This link joins the first two joints of a hand-led arm. Datum: middle of the first servo, whose shaft lies along x (outward); z is up.

- First servo: discs 19.2 mm across with faces at x = ±18.5, each with four M3 threads on a 14 mm circle.
- A housing round that servo stands between the discs, 32 mm wide at z = -13.5 and 48 mm at z = 39. From z = 16 up it also reaches out past the outer disc, to x = 23, and from z = 18.5 up the stand's arm, at least 33 mm wide, lies over the inner cheek. The first servo's wires leave its inner face at z = 14.7. The link must swing 90° forward and 60° back round all this.
- Second servo: shaft front to back at x = 72, z = 0; case 24.7 mm high, 32 mm deep, tail inward, ending 35.1 mm from its shaft. A raised pad, 12 mm high, stands 1.5 mm out on its front and on its back.
- A sleeve, 40.8 x 25.5 mm inside and 50 x 32.6 mm outside, slides over that seat from outside and must stop at x = 27. Four 2 mm screws hold it through the seat to the case, 10.25 mm above and below the shaft: two on the horn's side, 29 mm inward of the shaft, and two on the other side, 32.8 mm inward.
- The fixed wall of the stand is at x = -31.
- The next link hangs from the second servo, 33 mm wide along x from z = -23 down. It swings 13.8° inward, until it lands on this link.
- Load: 100 N down at x = 75.5.
- 200 a year, indoors.

The load hangs far outside the first servo, so its discs work as a couple: 100 x (75.5 - 18.5) / 37 = 154 N on the inner one and 254 N on the outer. Two cheeks of 8.5 and 8.3 mm take these forces to a bridge below the housing. The bridge is 23 mm deep. Counted at only 20 mm wide, it sees 154 x 37 / (20 x 23² / 6) = 3.2 MPa, which PLA bears easily.

The weak spot is the outer cheek between seat and bridge, 26 mm wide at z = -15. With the 8.3 mm that it has at the disc, it would see 154 x 41.4 / (26 x 8.3² / 6) = 21 MPa across the print's layers, where even solid PLA breaks at some 30 MPa: too little in hand. So this cheek is 2 mm thicker on its inner face from z = -12 down, and is printed solid there. That gives 154 x 40.4 / (26 x 10.3² / 6) = 13.5 MPa. With the cheek screwed against its disc, the thicker part lies at x = 16.5 and passes the servo's face at x = 16 by 0.5 mm.

The bridge starts 24 mm below the shaft and is bevelled on top, both for the swing round the housing. The cheeks are 37.4 mm apart at the discs, and a curved shoulder on each finds its disc.

The second servo's seat grows straight from the outer cheek. The screws of that cheek are driven through the floor of the empty seat, so they go in before the servo. The inner cheek stands only 3.8 mm from the wall, so its screws go in on the bench, before the housing is put on the stand. A 45 x 28 mm collar stops the sleeve.

It prints standing on the bridge, with disc faces and seat as upright walls. The collar's ends and the underside of the seat need support.

The part in CadQuery (millimetres):

```python
"""Shoulder yoke. Here x starts at the middle of the stand's post, 57 mm inward of the first servo's middle."""

import math
import cadquery as cq

J1_X, J2_X = 57, 129  # middle of the J1 servo, and the J2 axis, from the middle of the post
SERVO_NOSE = 10.1
SERVO_TAIL = 35.1
SERVO_FACE = 16
PAD_W = 12
PAD_H = 1.5
PAD_END = 33
CASE_HOLE_Y = 10.25
CASE_HOLE_FRONT = 29
CASE_HOLE_REAR = 32.8
DISC_D = 19.2
DISC_FACE = 18.5
DISC_PCD = 14
FIT, SLIDE, LEAD_IN = 0.2, 0.25, 0.6  # a side to push on; a side to slide; chamfer at mouths
RIB_FOOT, RIB_CREST, RIB_L, RIB_RAMP = 1.6, 0.8, 11, 2  # crush ribs bridge the FIT under the case screws, and give where a print is tight
FORK_PLAY = 0.4  # a fork is so much wider than the discs; its screws then draw the idler out along its pivot
PILOT_D, SEAT_H, SEAT_W, SEAT_HALF = DISC_D + FIT, 0.7, 2, 35  # the hollow in which a disc lands, and its rim
M3_CLEAR, M3_HEAD, M3_FLOOR = 3.4, 5.9, 3.5
M2_CLEAR = 2.4
GROOVE_W, GROOVE_DEPTH, GROOVE_DRAFT = 6, 1.4, 35  # lets a cheek pass the domed 5.6 head of the horn's centre screw
CHEEK_R = 11.5
CHEEK_EDGE = 1.4
LINK_W, PRONG_OUT, PRONG_TIP, PRONG_BEVEL = 25, 20.2, 17.7, 4  # the two prongs that hold a servo
SLEEVE_W = 32.6
SLEEVE_SEAT = 21.8
YOKE_SLEEVE = (17.5, 45)
YOKE_W, YOKE_R, YOKE_WINDOW, YOKE_LOW, YOKE_BEVEL, YOKE_GUSSET = 29, 12, 24, 47, 12.5, (4, 9)
YOKE_TAPER, BRIDGE_TOP_W, BRIDGE_KNEE = 8, 20, 39
YOKE_CHEEK_T, YOKE_COLLAR_X, YOKE_COLLAR = 8.5, 81, (45, 28)
YOKE_ROOT_T, YOKE_ROOT_TOP = 2, 12  # the outer cheek is so much thicker inside, from so far below the shaft; print it solid there
OUTRIGGER_X, OUTRIGGER_ROOT = 106, 83
YOKE_WIRE_BEVEL = (2.2, 4)  # wide and deep: the inner cheek passes the wires of the J1 plugs
DISC_HOLE = DISC_PCD / math.sqrt(2)  # side of the square of horn holes
CHEEK_FACE = DISC_FACE + FORK_PLAY / 2

J2_SERVO = cq.Plane((J2_X, 0, 0), (-1, 0, 0), (0, -1, 0))
DISC_FACES = [cq.Plane((J1_X + s * CHEEK_FACE, 0, 0), (0, s, 0), (s, 0, 0)) for s in (-1, 1)]
CASE_SCREWS = [cq.Plane((x, y, s * SLEEVE_SEAT), (1, 0, 0), (0, 0, s))
               for s, x in ((1, CASE_HOLE_FRONT), (-1, CASE_HOLE_REAR)) for y in (-CASE_HOLE_Y, CASE_HOLE_Y)]


def place(part, plane):
    return cq.Workplane(obj=part.val().moved(cq.Location(plane)))


def span(x, y, z):
    """A block between two limits on each axis."""
    size = [abs(b - a) for a, b in (x, y, z)]
    return cq.Workplane("XY").box(*size, centered=False).translate((min(x), min(y), min(z)))


def both(size):
    return -size / 2, size / 2


def horn_holes(reach):
    """Four counterbored holes over a disc at z = 0, and room for the horn's centre screw."""
    holes = cq.Workplane("XY").rarray(DISC_HOLE, DISC_HOLE, 2, 2).circle(M3_CLEAR / 2).extrude(M3_FLOOR)
    heads = (
        cq.Workplane("XY", origin=(0, 0, M3_FLOOR))
        .rarray(DISC_HOLE, DISC_HOLE, 2, 2)
        .circle(M3_HEAD / 2)
        .extrude(reach - M3_FLOOR)
    )
    groove = (
        cq.Workplane("XY", origin=(0, CHEEK_R / 2, 0))
        .slot2D(CHEEK_R + GROOVE_W, GROOVE_W, 90)
        .extrude(GROOVE_DEPTH, taper=GROOVE_DRAFT)
    )
    return holes.union(heads).union(groove)


def disc_seat():
    """A curved shoulder on a cheek's inner face, z = 0: the fork slides on until the disc lies in it."""
    r = PILOT_D / 2
    return (
        cq.Workplane("XZ")
        .polyline([(r, 0), (r, -SEAT_H), (r + SEAT_W - SEAT_H, -SEAT_H), (r + SEAT_W, 0)])
        .close()
        .revolve(2 * SEAT_HALF, (0, 0), (0, 1))
        .rotate((0, 0, 0), (0, 0, 1), -90 - SEAT_HALF)
    )


def cheek_bevel(radius, drop, wide, deep):
    """What is taken off a cheek's inner edge, z = 0, round its end and down to y = -drop."""
    inner, outer = radius - wide, radius + FIT
    cheek = (
        cq.Workplane("XY", origin=(0, -drop, 0))
        .slot2D(2 * (drop + inner), 2 * inner, 90)
        .workplane(offset=deep)
        .slot2D(2 * (drop + outer), 2 * outer, 90)
        .loft()
    )
    return span(both(3 * radius), (-drop, 2 * radius), (0, deep)).cut(cheek)


def servo_room():
    """What a servo sweeps as it slides in tail first."""
    case = span((-SERVO_NOSE, SERVO_TAIL + FIT), both(2 * SLEEVE_W), both(2 * (SERVO_FACE + FIT)))
    pads = span((-SERVO_NOSE, PAD_END + 1), both(PAD_W + 4 * FIT), both(2 * (SERVO_FACE + PAD_H + 2 * FIT)))
    return case.union(pads)


def prongs(sleeve):
    """The seat of a servo: a floor behind its tail and a prong on each face, over which the sleeve slides."""
    start, end = max(sleeve[0], PRONG_TIP), sleeve[1]
    seat = (
        span((start, end), both(LINK_W), both(2 * PRONG_OUT))
        .edges("|Z and <X")
        .chamfer(PRONG_BEVEL)
        .cut(servo_room())
    )
    seat = seat.faces("<X").edges("<Z or >Z").chamfer(LEAD_IN)
    mouth = SERVO_FACE + FIT
    seat = seat.cut(  # lead-in for the servo's tail
        cq.Workplane("XZ")
        .polyline([(start, -mouth - LEAD_IN), (start + 3 * LEAD_IN, -mouth), (start + 3 * LEAD_IN, mouth), (start, mouth + LEAD_IN)])
        .close()
        .extrude(LINK_W, both=True)
    )
    # a rib along x through each case screw; both ends are ramps
    for screw in CASE_SCREWS:
        seat = seat.union(
            cq.Workplane(screw)
            .workplane(offset=SERVO_FACE - SLEEVE_SEAT)
            .rect(RIB_L, RIB_CREST)
            .workplane(offset=FIT)
            .rect(RIB_L + 2 * RIB_RAMP, RIB_FOOT)
            .loft(ruled=True)
        )
    for screw in CASE_SCREWS:
        seat = seat.cut(cq.Workplane(screw).circle(M2_CLEAR / 2).extrude(SERVO_FACE - SLEEVE_SEAT))
    return seat


near, far = J1_X - CHEEK_FACE, J1_X + CHEEK_FACE
root = far - YOKE_ROOT_T
back, shoulder, under = near - YOKE_CHEEK_T, J2_X - YOKE_SLEEVE[1], -SLEEVE_W / 2 - SLIDE
end_r = YOKE_R - 0.1

yoke = (
    cq.Workplane("XZ")
    .polyline([
        (back, YOKE_R), (back, YOKE_BEVEL - YOKE_LOW), (back + YOKE_BEVEL, -YOKE_LOW), (OUTRIGGER_ROOT, -YOKE_LOW),
        (OUTRIGGER_X, OUTRIGGER_X - OUTRIGGER_ROOT - YOKE_LOW), (OUTRIGGER_X, under), (shoulder, under), (shoulder, YOKE_R),
        (far, YOKE_R), (far, -YOKE_ROOT_TOP), (root, -YOKE_ROOT_TOP), (root, YOKE_GUSSET[1] - YOKE_WINDOW), (far - YOKE_GUSSET[0], -YOKE_WINDOW),
        (near + YOKE_GUSSET[0], -YOKE_WINDOW), (near, YOKE_GUSSET[1] - YOKE_WINDOW), (near, YOKE_R),
    ])
    .close()
    .extrude(YOKE_W / 2, both=True)
    .edges("#Y")
    .filter(lambda e: e.Center().z < -YOKE_WINDOW - 1)
    .chamfer(CHEEK_EDGE)
)

# the cheeks narrow to their round ends
yoke = yoke.intersect(
    cq.Workplane("YZ")
    .moveTo(YOKE_W / 2, -YOKE_LOW)
    .lineTo(YOKE_W / 2, -YOKE_WINDOW)
    .lineTo(end_r, -YOKE_TAPER)
    .lineTo(end_r, 0)
    .threePointArc((0, end_r), (-end_r, 0))
    .lineTo(-end_r, -YOKE_TAPER)
    .lineTo(-YOKE_W / 2, -YOKE_WINDOW)
    .lineTo(-YOKE_W / 2, -YOKE_LOW)
    .close()
    .extrude(J2_X)
)

# the bridge is bevelled between the cheeks, to swing further
for s in (-1, 1):
    yoke = yoke.cut(
        cq.Workplane("YZ", origin=(near, 0, 0))
        .polyline([(s * BRIDGE_TOP_W / 2, 0), (s * BRIDGE_TOP_W / 2, -YOKE_WINDOW), (s * YOKE_W / 2, -BRIDGE_KNEE), (s * YOKE_W / 2, 0)])
        .close()
        .extrude(root - near)
    )

# the collar on which the sleeve stops
collar = (
    cq.Workplane("YZ", origin=(YOKE_COLLAR_X, 0, 0))
    .rect(*YOKE_COLLAR)
    .extrude(shoulder - YOKE_COLLAR_X)
    .edges("|X")
    .fillet(2)
)
yoke = yoke.union(collar).union(place(prongs(YOKE_SLEEVE), J2_SERVO))

bevels = (cheek_bevel(end_r, YOKE_WINDOW - YOKE_GUSSET[1], *YOKE_WIRE_BEVEL), cheek_bevel(end_r, YOKE_TAPER, LEAD_IN, LEAD_IN + FIT))
for face, bevel, reach in zip(DISC_FACES, bevels, (YOKE_CHEEK_T, J2_X - SERVO_TAIL - far)):
    yoke = (
        yoke.cut(place(bevel, face))
        .union(place(disc_seat(), face))
        .cut(place(horn_holes(reach), face))
    )

result = yoke
```
